Rotating housing of a gearless wheel motor for an indoor robot; two per robot, 600 a year. Measure from its open face, along the axle.
- Outside: a solid tyre is bonded on, bore 106.1, width 38.5, starting at the open face.
- Inside: a steel-backed magnet ring, 92.9 diameter, from 8 to 40, is bonded in. It runs 0.5 from a fixed stator.
- The stator's end turns reach 3.3 past the magnets, between radii 29 and 39.
- A 12 × 24 × 6 ball bearing sits from 40 to 46; its outer ring turns under about 320 N. The fixed shaft ends level with its far side.
- A cover closes the open face: spigot 92.96 × 2, six M3 screws on a 99.5 circle.
- Peak torque 9 N m.
- A fixed wall stands 51 from the open face.
- Dust and mop water around it.

The 0.5 mm air gap rules this part: magnets, bearing and cover must share one axis. I turn the hub from 6061-T6 bar and bore the 93 mm magnet and spigot seat and the bearing seat in one chucking. Aluminium will do because the magnet ring brings its own steel.

The end turns would strike a flat floor at 40 mm. I turn a ring-shaped recess 5 mm deep, from 44 to 84 diameter, which clears them by 1.7 mm and leaves a solid boss round the bearing. A relief 0.7 mm deep behind the bearing keeps the shaft's end off the turning hub.

The rim is 6.5 mm thick, and the M3 threads run along its middle with 1.75 mm of metal on either side. They are blind, 8 mm deep. Beyond the tyre the outside tapers to 90 mm, and the closed face ends at 48.5, which leaves 2.5 mm to the wall.

The part in build123d (millimetres):

```python
"""Hub."""

from build123d import *

PITCH, TAP_ROOM = {2.5: 0.45, 3: 0.5, 4: 0.7, 5: 0.8, 6: 1, 8: 1.25}, 3  # blind holes are drilled so many pitches past their thread
TYRE_W = 38.5
HUB_D, HUB_FACE_D, HUB_L = 106, 90, 48.5
HUB_BORE, HUB_FLOOR = 93, 40
RECESS_D, RECESS_BOSS, RECESS_DEPTH = 84, 44, 5  # in the hub's floor, for the end turns
HUB_RELIEF_D, HUB_RELIEF = 21, 0.7
COVER_PCD, COVER_SCREWS, COVER_THREAD = 99.5, 6, 8
OUTER_BEARING = (12, 24, 6)
RING_FIT = 0.01
LEAD_IN = 0.5
DOWN = (0, 0, -1)
HANGING = (Align.CENTER, Align.CENTER, Align.MAX)


def facing(point, way):
    """A place at the point whose z is the way."""
    return Plane(point, x_dir=(0, 1, 0) if way[0] else (1, 0, 0), z_dir=way).location


def from_below(points, z):
    return [facing((x, y, z), DOWN) for x, y in points]


def half_section(*corners):
    """The section (radius, z) of a round piece, to revolve about z."""
    with BuildSketch(Plane.XZ) as section:
        Polygon(*corners, align=None)
    return section.sketch


def tap_drill(d):
    return d - PITCH[d]


def blind_thread(d, depth):
    """What drill and tap take out of a blind hole that opens along z."""
    with BuildPart() as hole:
        Cylinder(d / 2, depth, align=HANGING)
        Cylinder(tap_drill(d) / 2, depth + TAP_ROOM * PITCH[d], align=HANGING)
    return hole.part


OUTER_SEAT = HUB_FLOOR + OUTER_BEARING[2]
OUTER_SEAT_R = (OUTER_BEARING[1] - RING_FIT) / 2
HUB_INSIDE = [(HUB_BORE / 2 + LEAD_IN, 0), (HUB_BORE / 2, LEAD_IN), (HUB_BORE / 2, HUB_FLOOR),
              (OUTER_SEAT_R + LEAD_IN, HUB_FLOOR), (OUTER_SEAT_R, HUB_FLOOR + LEAD_IN), (OUTER_SEAT_R, OUTER_SEAT),
              (HUB_RELIEF_D / 2, OUTER_SEAT), (HUB_RELIEF_D / 2, OUTER_SEAT + HUB_RELIEF), (0, OUTER_SEAT + HUB_RELIEF)]
HUB_OUTSIDE = [(HUB_D / 2 - LEAD_IN, 0), (HUB_D / 2, LEAD_IN), (HUB_D / 2, TYRE_W), (HUB_FACE_D / 2, HUB_L)]
COVER_HOLES = [(p.position.X, p.position.Y) for p in PolarLocations(COVER_PCD / 2, COVER_SCREWS)]

with BuildPart() as hub:
    revolve(half_section(*HUB_INSIDE, (0, HUB_L), *HUB_OUTSIDE[::-1]), Axis.Z)
    with BuildSketch(Plane.XY.offset(HUB_FLOOR)):
        Circle(RECESS_D / 2)
        Circle(RECESS_BOSS / 2, mode=Mode.SUBTRACT)
    extrude(amount=RECESS_DEPTH, mode=Mode.SUBTRACT)
    with Locations(*from_below(COVER_HOLES, 0)):
        add(blind_thread(3, COVER_THREAD), mode=Mode.SUBTRACT)

result = hub.part
```
